Wanted: the link between shoulder and elbow of a 210 kg industrial arm, 1,500 a year. Datum: shoulder axis along Y, arm's middle plane, Z toward the elbow; mm.

- Shoulder gearbox: face Y −95, 350 spigot 30 long, thirty-six M12 screws on 384.
- Elbow gearbox at Z 1,150: face Y −185, 120 spigot 6 long, eighteen M12 threads on 210.
- Balancer bearing with spacers and wave springs at X −200, Z −4: 58 wide about Y −262, on a 40 pin, pulling 60 kN.
- Two 50 buffers with M10 studs sit at X ±245, Y −45, Z −13, facing down.
- Two forearm buffers, 33 long, strike at radius 213 from the elbow, Y −159; their seats stop at −75° and −121° from +X.
- A 54 cable conduit passes inside.
- A welding conduit is clamped outside at Z 300 and 700.
- Above Z 450 the forearm swings past at Y over −130; within 252 of the elbow its gearbox case, lug and buffers reach Y −184.
- Peak bending at Z 780: 14 kN m.

A closed hollow section is stiff for its weight and hides the cables, so this is a cored sand casting in ductile iron with 10 mm walls.

It bows out to about Y −391, which lets the forearm swing past. At Z 780 it is 256 mm deep and 186 mm wide, with rounded sides. Its section modulus is about 490 cm³, so 14 kN m gives 29 MPa. Stiffness sets the section, not strength.

The balancer's pin sits in a fork with cheeks 58 mm apart. Each cheek takes about 30 kN. The inner one holds the pin over 25 mm: 30,000 / (40 x 25) = 30 MPa. The fork is cored wider, and only a 50 mm boss on each cheek is faced.

Screws for the elbow gearbox go in from outside, through a 250 mm recess. A scoop below that recess lets the cables out. Horns beside the hub carry the two buffers, and a cast lug under the elbow meets the forearm's.

The model, in FreeCAD:

```python
"""Link arm."""

import math
import FreeCAD as App
import Part
from FreeCAD import Vector

Y, Z = Vector(0, 1, 0), Vector(0, 0, 1)
PITCH = {3: 0.5, 4: 0.7, 5: 0.8, 6: 1, 8: 1.25, 10: 1.5, 12: 1.75, 16: 2}  # ISO 261
CLEARANCE = {4: 4.5, 5: 5.5, 6: 6.6, 8: 9, 10: 11, 12: 13.5, 16: 17.5}  # ISO 273


def point(axis, along, u=0, v=0):
    return {"X": Vector(along, u, v), "Y": Vector(u, along, v)}[axis]


def turn(p, angle, about=(0, 0)):
    """The point p turned by angle, and then set off from about."""
    c, s = math.cos(math.radians(angle)), math.sin(math.radians(angle))
    return (about[0] + p[0] * c - p[1] * s, about[1] + p[0] * s + p[1] * c, *p[2:])


def ring_of(circle, count, first=0, centre=(0, 0)):
    return [turn((circle / 2, 0), first + 360 * k / count, centre) for k in range(count)]


def oblong(u0, u1, v0, v1):
    return [(u0, v0), (u1, v0), (u1, v1), (u0, v1)]


def both_sides(points):
    """An outline from its half above the first axis."""
    return [*points, *[(p[0], -p[1], *p[2:]) for p in points[::-1] if p[1]]]


ELBOW = (0, 1150)
LIMITS_A3 = (-120, 155)
STOCK = 3
LEAD_IN = 0.8
SMALL_CLAMP, LARGE_CLAMP = 96, 112  # distance between the screws
CLAMP_FOOT = 10
TIE_FOOT = 3
TIE_REACH = 14
EARTH_BOSS = 20
EARTH_LUG = 2
EARTH_WASHER = 2

CHEEK_D = 410
BALANCER_Y = -262
GAUGE_2_ANGLE = 12
BUFFER_LENGTH = 33
BUFFER_GAP = 2.5
BUFFER_2 = (245, -45, -13)  # seat of the front buffer on the link arm; the rear one is its mirror image
LINK_WALL, HUB_FACE, HUB_BACK, HEAD_FACE, HEAD_D, RECESS_D = 10, -95, -168, -185, 334, 250
LINK_ROWS = [(-112, -352, -112, -164, 164, 4.5), (-50, -360, -108, -203, 196, 4.5), (30, -368, -104, -217, 208, 4.5), (110, -375, -102, -210, 198, 4.5),
             (210, -382, -104, -195, 177, 4.2), (320, -388, -128, -175, 157, 4), (450, -391, -160, -156, 138, 3.8), (630, -389, -184, -141, 123, 3.8),
             (780, -378, -192, -137, 119, 3.8), (930, -354, -192, -142, 130, 4), (1045, -326, -192, -154, 149, 4.5), (1150, -302, -192, -163, 163, 5),
             (1200, -294, -192, -155, 155, 5), (1250, -288, -192, -129, 129, 5), (1285, -282, -194, -90, 90, 4), (1303, -272, -198, -50, 50, 3), (1310, -255, -205, -18, 18, 2.5)]  # z, y from and to, -x from and to, fullness
ARCH = [(-260, -140), (-260, -30), (-150, -45), (-60, 35, 150), (40, 80, 150), (150, 30, 80), (260, 5), (260, -140)]
EYE, EYE_D, EYE_FACES, EYE_GAP = (-200, -4), 126, (-364, -160), 58
FORK_RELIEF, CHEEK_BOSS = 3, 50  # the fork is cored wider, and only a boss on each cheek is faced
BUFFER_HORN = [(130, 140), (180, BUFFER_2[2]), (274, BUFFER_2[2]), (268, 28, 60), (205, 105, 200), (147, 159)]
LIFTING_EYE = (-205, 172)
EARTH_FACE, EARTH_SPOTS = HUB_BACK - 14, [(-4, -25), (28, -25)]
TIE_FACE, TIE_CENTRE, TIE_ANGLE = HUB_BACK - 8, (12, 30), 90
CABLE_EXIT = (150, (0, ELBOW[1] - 72), -262)  # diameter, middle and floor of the scoop below the head's recess
LINK_PLUGS = [(-70, HUB_BACK, -110), (110, HUB_BACK, -70)]
CARRIER_3_SEAT = -220
MOUTH_FACE, MOUTH_CENTRE, MOUTH_ANGLE = -356, (30, 130), 90  # inside the link
MOUTH_SEAT = MOUTH_FACE - 15
MOUTH_SPOTS = ring_of(SMALL_CLAMP, 2, MOUTH_ANGLE + 90, MOUTH_CENTRE)
LINK_MOUNTS = [(-393, (30, 300), 90), (-391, (10, 700), 108)]  # face, centre and angle
BUFFER_3, BUFFER_3_ANGLES = (213, -159), (-10, 29)  # radius and y; angles of the two seats on the forearm


def outline(points, axis="Y", level=0):
    """A face across axis; a point's third number is its corner radius."""
    corners = [point(axis, level, *p[:2]) for p in points]
    bends = []
    for i, p in enumerate(points):
        corner = corners[i]
        if len(p) > 2:
            back = (corners[i - 1] - corner).normalize()
            on = (corners[(i + 1) % len(corners)] - corner).normalize()
            half = back.getAngle(on) / 2
            reach = p[2] / math.tan(half)
            middle = corner + (back + on).normalize() * (p[2] / math.sin(half) - p[2])
            bends.append((corner + back * reach, middle, corner + on * reach))
        else:
            bends.append((corner,))
    edges = []
    for i, bend in enumerate(bends):
        edges.append(Part.LineSegment(bends[i - 1][-1], bend[0]).toShape())
        if len(bend) > 1:
            edges.append(Part.Arc(*bend).toShape())
    return Part.Face(Part.Wire(edges))


def slab(axis, points, start, end, edge=0):
    """An outline extruded along axis, with its two rims rounded by edge."""
    solid = outline(points, axis, start).extrude(point(axis, end - start))
    if edge:
        way = point(axis, 1)
        rims = [e for e in solid.Edges if abs((e.Vertexes[0].Point - e.Vertexes[-1].Point).dot(way)) < 1e-6]
        solid = solid.makeFillet(edge, rims)
    return solid


def revolved(points, at, way):
    """A body of revolution about way, from (radius, distance from at)."""
    solid = outline(points).revolve(Vector(0, 0, 0), Z, 360)
    solid.Placement = App.Placement(at, App.Rotation(Z, way))
    return solid


def spun(points, centre=(0, 0)):
    """A body of revolution along Y, from (radius, y)."""
    return revolved(points, point("Y", 0, *centre), Y)


def rod(d, start, end, centre=(0, 0)):
    return Part.makeCylinder(d / 2, abs(end - start), point("Y", min(start, end), *centre), Y)


def join(body, *solids):
    return body.fuse(list(solids)).removeSplitter()


def blend(body, solid, radius):
    """Adds a solid to the body, with a fillet where they meet."""
    old = Part.Compound(body.Edges + solid.Edges)
    joined = join(body, solid)
    meeting = []
    for e in joined.Edges:
        spot = e.valueAt(e.FirstParameter + 0.4 * (e.LastParameter - e.FirstParameter))
        if old.distToShape(Part.Vertex(spot))[0] > 1e-3:
            meeting.append(e)
    return joined.makeFillet(radius, meeting).removeSplitter()


def drilled(at, way, d, depth, tap=0, tap_depth=0):
    """A drilled or tapped hole, with the drill's point."""
    thread = [(tap / 2, -0.5), (tap / 2, tap_depth), (d / 2, tap_depth)] if tap else [(d / 2, -0.5)]
    return revolved([(0, -0.5), *thread, (d / 2, depth), (0, depth + 0.3 * d)], at, way)


def tapped(at, way, size, length, pitch=None, depth=None):
    pitch = pitch or PITCH[size]
    return drilled(at, way, round(size - pitch + 0.01, 1), depth or length + 2 * pitch, size, length)


def bolt_holes(size, length, way, seat, spots, face):
    """Tapped holes in face for ISO 4762 screws: their heads bear at seat, and their shanks point along way."""
    return [tapped(point("Y", face, *spot), way, size, length - abs(face - seat) + 2 * PITCH[size]) for spot in spots]


def clear_holes(size, seat, spots, depth):
    return [drilled(point("Y", seat, *spot), Y, CLEARANCE[size], depth) for spot in spots]


def seat(d, floor, mouth, centre=(0, 0), rim=None):
    """A round milled face or bore; rim: where its lead-in lies."""
    r, out = d / 2, math.copysign(LEAD_IN, mouth - floor)
    sides = [(r, mouth)] if rim is None else [(r, rim - out), (r + LEAD_IN, rim), (r + LEAD_IN, mouth)]
    return spun([(0, floor), (r, floor), *sides, (0, mouth)], centre)


def clamp_pad(screws, centre, angle):
    half = screws / 2 + 15
    return [turn(p, angle, centre) for p in both_sides([(-22, half, 12), (22, half, 12)])]


def spline(points, first, last):
    """A cubic spline through points at the parameters 0, 1, 2..., with the given end derivatives."""
    n = len(points) - 1
    poles = [points[0], points[0] + first * (1 / 3), *points[1:-1], points[-1] - last * (1 / 3), points[-1]]
    for _ in range(50):
        for i in range(2, n + 1):
            a = 1 / 4 if i == 2 else 1 / 6
            b = 1 / 4 if i == n else 1 / 6
            poles[i] = (points[i - 1] - poles[i - 1] * a - poles[i + 1] * b) * (1 / (1 - a - b))
    curve = Part.BSplineCurve()
    curve.buildFromPolesMultsKnots(poles, [4] + [1] * (n - 1) + [4], [float(k) for k in range(n + 1)], False, 3)
    return curve.toShape()


def running(lengths):
    """The running total, from 0."""
    totals = [0]
    for length in lengths:
        totals.append(totals[-1] + length)
    return totals


def section(z, y0, y1, x0, x1, fullness):
    """A closed curve across Z: fullness 2 is an ellipse, 6 nearly a rectangle."""
    def power(v):
        return math.copysign(abs(round(v, 9)) ** (2 / fullness), v)

    halves = []
    for side in (1, -1):
        fine = []
        for k in range(401):
            t = k * math.pi / 400
            fine.append(Vector(-(x0 + x1 + side * (x1 - x0) * power(math.sin(t))) / 2, (y0 + y1 + (y1 - y0) * power(math.cos(t))) / 2, z))
        run = running([(b - a).Length for a, b in zip(fine, fine[1:])])
        points = [fine[0]]
        for k in range(1, 14):
            s = run[-1] * k / 14
            i = sum(1 for r in run if r <= s) - 1
            points.append(fine[i] + (fine[i + 1] - fine[i]) * ((s - run[i]) / (run[i + 1] - run[i])))
        points.append(fine[-1])
        ways = [Vector(-way * side, -0.03, 0) * (run[-1] / 14) for way in (1, -1)]  # draft at the parting
        halves.append(spline(points, *ways))
    return Part.Wire(halves)


def sculpted(rows, wall=0, count=26):
    """A smooth loft along Z through rows, by evenly spaced sections; with wall, the room inside it."""
    steps = [math.hypot(b[0] - a[0], max(abs(v - u) for u, v in zip(a[1:5], b[1:5]))) for a, b in zip(rows, rows[1:])]
    rates = [[(v - u) / h for u, v in zip(a, b)] for a, b, h in zip(rows, rows[1:], steps)]
    slopes = [rates[0], *([2 * p * q / (p + q) if p * q > 0 else 0 for p, q in zip(a, b)] for a, b in zip(rates, rates[1:])), rates[-1]]
    starts, sections = running(steps), []
    for i in range(count):
        s = i * starts[-1] / (count - 1)
        k = min(sum(1 for start in starts if start <= s), len(steps)) - 1
        t, h = (s - starts[k]) / steps[k], steps[k]
        row = [(1 + 2 * t) * (1 - t) ** 2 * a + t * (1 - t) ** 2 * h * p + t * t * (3 - 2 * t) * b + t * t * (t - 1) * h * q
               for a, b, p, q in zip(rows[k], rows[k + 1], slopes[k], slopes[k + 1])]
        lean = [p + (q - p) * t for p, q in zip(slopes[k], slopes[k + 1])]
        for j in range(1, 5):
            row[j] += wall * math.hypot(1, lean[j] / lean[0]) * (1 if j % 2 else -1)
        sections.append(section(*row))
    max_degree = 8
    return Part.makeLoft(sections, True, False, False, max_degree)


def stop_block(centre, inner, outer, faces):
    """The outline of a block between two buffer faces, each given by its angle and its distance from a radius."""
    (a, da), (b, db) = faces
    return [turn(p, angle, centre) for p, angle in (((inner, da), a), ((outer, da), a), ((outer, db), b), ((inner, db), b))]


def link_hub():
    return spun([(0, HUB_FACE + STOCK), (CHEEK_D / 2, HUB_FACE + STOCK), (CHEEK_D / 2, HUB_BACK, 14), (0, HUB_BACK)])


def link_bosses():
    tie_pad = [turn(p, TIE_ANGLE, TIE_CENTRE) for p in both_sides([(-12, 12, 8), (TIE_REACH + 12, 12, 8)])]
    return [*[rod(EARTH_BOSS, EARTH_FACE - STOCK, HUB_BACK + 2, p) for p in EARTH_SPOTS], slab("Y", tie_pad, TIE_FACE, HUB_BACK + 2)]


def link_skin():
    reach = BUFFER_LENGTH + BUFFER_GAP
    stop = stop_block(ELBOW, 184, 242, [(BUFFER_3_ANGLES[0] + 90 - LIMITS_A3[1], -reach), (BUFFER_3_ANGLES[1] + 90 - LIMITS_A3[0], reach)])
    skin = sculpted(LINK_ROWS, count=44)
    arch = slab("Y", ARCH, -420, -160)
    skin = skin.cut(arch.common(slab("X", [(-160, -150), (-160, -110), (-250, 20), (-250, 120), (-430, 120), (-430, -150)], -300, 300)))
    skin = blend(skin, link_hub(), 8)
    skin = join(skin, spun([(0, HEAD_FACE + STOCK), (HEAD_D / 2, HEAD_FACE + STOCK), (HEAD_D / 2, -232, 6), (0, -232)], ELBOW))
    skin = join(skin, spun([(0, EYE_FACES[0]), (EYE_D / 2, EYE_FACES[0], 14), (EYE_D / 2, EYE_FACES[1], 14), (0, EYE_FACES[1])], EYE))
    for side in (1, -1):
        horn = slab("Y", [(side * x, *rest) for x, *rest in BUFFER_HORN], -150, BUFFER_2[1] + 27)
        skin = join(skin, horn.cut(rod(CHEEK_D + 8, HUB_FACE + 2, 0)))
    skin = blend(skin, slab("Y", stop, -215, BUFFER_3[1] + 24), 5)
    skin = blend(skin, slab("Y", [(-150, 85), (-262, 165, 36), (-222, 222, 36), (-130, 200)], -178, -152, 5), 8)
    skin = join(skin, slab("Y", [turn(p, -45) for p in both_sides([(190, 36), (234, 12, 10)])], HUB_BACK, -140))
    skin = join(skin, slab("Y", [turn(p, 90, ELBOW) for p in both_sides([(155, 34), (194, 13, 12)])], -222, -194))
    skin = join(skin, *link_bosses())
    for face, centre, angle in LINK_MOUNTS:
        skin = blend(skin, slab("Y", clamp_pad(LARGE_CLAMP, centre, angle), face, face + 30), 3)
    return skin


def link_rooms():
    room = sculpted(LINK_ROWS[:12], LINK_WALL, 28)
    room = join(room, slab("Y", oblong(-150, 150, -130, -60), -340, -120))
    room = room.cut(join(rod(CHEEK_D - 4, HUB_BACK, 0), slab("Y", oblong(-260, 260, 0, 130), HUB_BACK, 0)))
    room = room.cut([rod(EYE_D - 6, -400, 0, EYE), rod(HEAD_D - 8, CARRIER_3_SEAT - 6, 0, ELBOW)])
    room = room.cut([slab("Y", oblong(-300, 300, ELBOW[1] - 85, 1400), -400, 0),
                     slab("Y", clamp_pad(SMALL_CLAMP, MOUTH_CENTRE, MOUTH_ANGLE), -400, MOUTH_FACE)])
    room = room.cut(link_bosses())
    recess = spun([(0, CARRIER_3_SEAT - STOCK), (RECESS_D / 2, CARRIER_3_SEAT - STOCK, 5), (RECESS_D / 2 + 6, -400), (0, -400)], ELBOW)
    d, middle, floor = CABLE_EXIT
    recess = join(recess, rod(d, -400, floor, middle))
    gears = spun([(0, -60), (168, -60), (168, HUB_BACK + 15, 10), (0, HUB_BACK + 15)])
    cheeks = [BALANCER_Y + side * (EYE_GAP / 2 + FORK_RELIEF) for side in (-1, 1)]
    fork = slab("Y", [turn(p, 0, EYE) for p in [(-90, -90), (90, -90), (90, -25), (56, -25, 8), (56, 10, 40), (25, 60, 40), (-20, 130), (-90, 130)]], *cheeks)
    fork = join(fork, rod(EYE_D + 4, *cheeks, EYE))
    fork = fork.cut([rod(CHEEK_BOSS, y - FORK_RELIEF - STOCK, y + FORK_RELIEF + STOCK, EYE) for y in cheeks])
    return [room, recess, gears, fork, rod(34, -190, -140, LIFTING_EYE)]


def link_seats():
    return [
        seat(CHEEK_D + 4, HUB_FACE, HUB_FACE + 8),  # face for reducer 2
        seat(350, -128, HUB_FACE + 8, rim=HUB_FACE),  # bore for reducer 2
        seat(HEAD_D + 8, HEAD_FACE, HEAD_FACE + 8, ELBOW),  # face for reducer 3
        seat(120, HEAD_FACE - 8, HEAD_FACE + 8, ELBOW, HEAD_FACE),  # pilot of reducer 3
        seat(236, CARRIER_3_SEAT, -230, ELBOW),  # face for the carrier screws
        *[seat(16, MOUTH_SEAT, -384, p) for p in MOUTH_SPOTS],  # counterbores
        *[seat(EARTH_BOSS + 4, EARTH_FACE, EARTH_FACE - STOCK - 2, p) for p in EARTH_SPOTS],  # earth faces
        seat(CHEEK_BOSS + 4, BALANCER_Y + EYE_GAP / 2, BALANCER_Y - EYE_GAP / 2, EYE),  # cheeks of the fork
        seat(86, EYE_FACES[0] + 8, EYE_FACES[0] - 12, EYE),  # seat of the pin plate
        seat(40, -208, EYE_FACES[0] - 12, EYE, EYE_FACES[0] + 8)]  # bore for the rod pin


def link_holes():
    holes = [
        *bolt_holes(12, 60, -Y, -56, ring_of(384, 36, 5), HUB_FACE),  # case of reducer 2
        *clear_holes(12, CARRIER_3_SEAT, ring_of(210, 18, 10, ELBOW), 39),  # carrier of reducer 3
        *bolt_holes(8, 20, Y, EYE_FACES[0] + 3, ring_of(62, 2, 50, EYE), EYE_FACES[0] + 8),  # pin plate
        *clear_holes(8, MOUTH_SEAT, MOUTH_SPOTS, 18)]
    for face, centre, angle in LINK_MOUNTS:
        holes += bolt_holes(8, 20, Y, face - CLAMP_FOOT, ring_of(LARGE_CLAMP, 2, angle + 90, centre), face)
    holes += bolt_holes(5, 12, Y, TIE_FACE - TIE_FOOT, [TIE_CENTRE], TIE_FACE)
    holes += bolt_holes(8, 20, Y, EARTH_FACE - EARTH_LUG - EARTH_WASHER, EARTH_SPOTS, EARTH_FACE)
    holes.append(drilled(point("Y", -18, *turn((228, 0), GAUGE_2_ANGLE)), -Y, 8, 0.3))  # the drill's cone is the notch
    holes.append(tapped(Vector(0, -222, ELBOW[1] + 178), Y, 8, 15, depth=28 + 8))  # gauge cartridge
    holes += [tapped(Vector(side * BUFFER_2[0], *BUFFER_2[1:]), Z, 10, 21) for side in (1, -1)]
    return holes


def oil_holes(plugs, depth=27):
    """M16 x 1.5 for DIN 906 plugs."""
    return [tapped(Vector(*at) - Y * 4, Y, 16, 23, 1.5, depth) for at in plugs]


part = link_skin()
for room in link_rooms():
    part = part.cut(room)
part = part.cut(link_seats())
part = part.cut(link_holes() + oil_holes(LINK_PLUGS))

result = part.removeSplitter()
Part.show(result)
```
